- This strip ties an actuator on the back of the forearm to a cord guide near the knuckles, and helps to keep the wrist straight.
- Datum: forearm axis at the wrist; x toward the elbow, y toward the back of the hand, z toward the thumb.
- Forearm: between a padded brace at y = 29.4, which gives up to 1 mm, and a cuff with its inside at y = 31.
- Actuator cradle: bears on the outer face at y = 31, round 4.2 mm standoffs at x = 28 and 74, z = 0.
- Guide: seated on the outer face at a slope of 8.7 degrees, on 4.2 mm standoffs at about (−68, 39, −14) and (−80, 41, −14).
- The actuator's 9 mm rod moves along y = 44, z = 0. Fully out it reaches x = −65.5, and its 8 mm high end block −73.5.
- Load: a 60 N pull along the rod, the actuator's rating; in use its controller holds it to 30 N.
- Dry, near skin; 50 a year.

A straight strip would be simplest, but it would meet the rod. From its knee at x = −7 the stay climbs at 8.7 degrees with the hand, and 56 mm on its top reaches y = 39.5, the underside of the rod. So between 37 and 55 mm up the slope it steps aside to z = −14. The 11 mm prong that goes on to the guide clears the rod by 4 mm.

The rod's line lies 14.1 mm from the strip's middle, so 60 N bends it with 0.85 N m. With 14 × 2.28 mm of 6061-T6 and a 4.2 mm hole, 8.5 mm³ are left: 100 MPa, well under yield.

Laser cutting gives the step at no extra work, and the knee is rolled to 26 mm radius. Standoffs are pressed in after anodising. The rear tapers to 12 mm, since the moment is gone there.

The part in FreeCAD (millimetres):

```python
"""Back stay. It runs from the cradle to the back guide, so that the opening tendons' pull stays out of the cloth; four holes take clinch standoffs."""

import math

import FreeCAD as App
import Part
from FreeCAD import Vector

STAY_T = 2.28
STAY_BEND_R = 26
STAY_CORNER_R = 4
STAY_END = 81
BACK_STAY_W, STAY_TAIL_W = 14, 12
CUFF_T = 2
CUFF_Y = 33
STAY_FACE_Y = CUFF_Y - CUFF_T
BACK_KNEE, BACK_SLOPE, BACK_STAY_RUN = Vector(-7, STAY_FACE_Y - STAY_T / 2, 0), math.radians(8.7), 80  # where the middle of the strip turns up the back of the hand (x, y), how steeply and how far
JOG_U, JOG_L, PRONG_Z, PRONG_W, PRONG_SCREWS_U = (37, 42), 13, -14, 11, (62, 74)  # up its slope it steps aside from the opening rod, to the guide: where each edge starts to
CRADLE_SCREWS_X = (28, 74)
STANDOFF_D = 4.2
BOSS_D = 10

UP = Vector(-math.cos(BACK_SLOPE), math.sin(BACK_SLOPE), 0)
OUTWARD = Vector(math.sin(BACK_SLOPE), math.cos(BACK_SLOPE), 0)
BEND_L = STAY_BEND_R * math.tan(BACK_SLOPE / 2)  # from the knee to either end of the bend


def within(x=(-300, 300), y=(-300, 300), z=(-300, 300)):
    """The block to which each half of the stay is trimmed at the knee."""
    return Part.makeBox(x[1] - x[0], y[1] - y[0], z[1] - z[0], Vector(x[0], y[0], z[0]))


def stay_side(v):
    """One side of the bent strip, v outside its middle: its rear end, the bend's start, middle and end, and its front end."""
    centre = BACK_KNEE + Vector(BEND_L, STAY_BEND_R, 0)
    r = STAY_BEND_R - v
    bend = [centre - Vector(math.sin(a), math.cos(a), 0) * r for a in (0, BACK_SLOPE / 2, BACK_SLOPE)]
    return [Vector(STAY_END, BACK_KNEE.y + v, 0), *bend, BACK_KNEE + UP * BACK_STAY_RUN + OUTWARD * v]


def strip(thickness, length):
    """A strip of that thickness, bent to the stay's line, half its length to each side of z = 0."""
    a, b = stay_side(-thickness / 2), stay_side(thickness / 2)
    profile = Part.Wire([
        Part.makeLine(a[0], a[1]),
        Part.Arc(a[1], a[2], a[3]).toShape(),
        Part.makeLine(a[3], a[4]),
        Part.makeLine(a[4], b[4]),
        Part.makeLine(b[4], b[3]),
        Part.Arc(b[3], b[2], b[1]).toShape(),
        Part.makeLine(b[1], b[0]),
        Part.makeLine(b[0], a[0]),
    ])
    profile.translate(Vector(0, 0, -length / 2))
    return Part.Face(profile).extrude(Vector(0, 0, length))


def back_stay_plan(knee, depth):
    """Its whole blank, from the rear end, depth to each side of its plane. Behind the cradle's first screw the moment falls off, and the strip with it."""
    taper = STAY_END - CRADLE_SCREWS_X[0] - BOSS_D / 2
    lower, upper = (
        [(knee + u, side * BACK_STAY_W / 2), *[(knee + end, PRONG_Z + side * PRONG_W / 2) for end in (u + JOG_L, BACK_STAY_RUN)]]
        for u, side in zip(JOG_U, (-1, 1))
    )
    corners = [(0, -STAY_TAIL_W / 2), (taper, -BACK_STAY_W / 2), *lower, *upper[::-1], (taper, BACK_STAY_W / 2), (0, STAY_TAIL_W / 2)]
    outline = Part.makePolygon([Vector(x, y, -depth) for x, y in corners + corners[:1]])
    plan = Part.Face(outline).extrude(Vector(0, 0, 2 * depth))
    plan = plan.makeFillet(STAY_CORNER_R, [e for e in plan.Edges if e.BoundBox.ZLength > depth and abs(e.CenterOfMass.x - taper) > 1])
    screws = [(STAY_END - x, 0) for x in CRADLE_SCREWS_X] + [(knee + u, PRONG_Z) for u in PRONG_SCREWS_U]
    for x, y in screws:
        plan = plan.cut(Part.makeCylinder(STANDOFF_D / 2, 2 * depth + 2, Vector(x, y, -depth - 1)))
    return plan


# how far along the blank the knee lies
knee = STAY_END - BACK_KNEE.x - 2 * BEND_L + STAY_BEND_R * BACK_SLOPE
plan = back_stay_plan(knee, CUFF_Y + 20)
blank = strip(STAY_T, 4 * BACK_STAY_W)

# both look outward; their axes run from the stay's rear end toward the hand, and along z
along_stay = App.Placement(Vector(STAY_END, 0, 0), App.Rotation(Vector(-1, 0, 0), Vector(0, 0, 1), Vector(0, 1, 0), "ZXY"))
slope = App.Placement(BACK_KNEE - UP * knee, App.Rotation(UP, Vector(0, 0, 1), OUTWARD, "ZXY"))
halves = [
    plan.transformed(plane.toMatrix()).common(within(x=x))
    for plane, x in ((along_stay, (BACK_KNEE.x, 300)), (slope, (-300, BACK_KNEE.x)))
]
stay = halves[0].fuse(halves[1]).removeSplitter().common(blank).removeSplitter()

result = stay
Part.show(result)
```
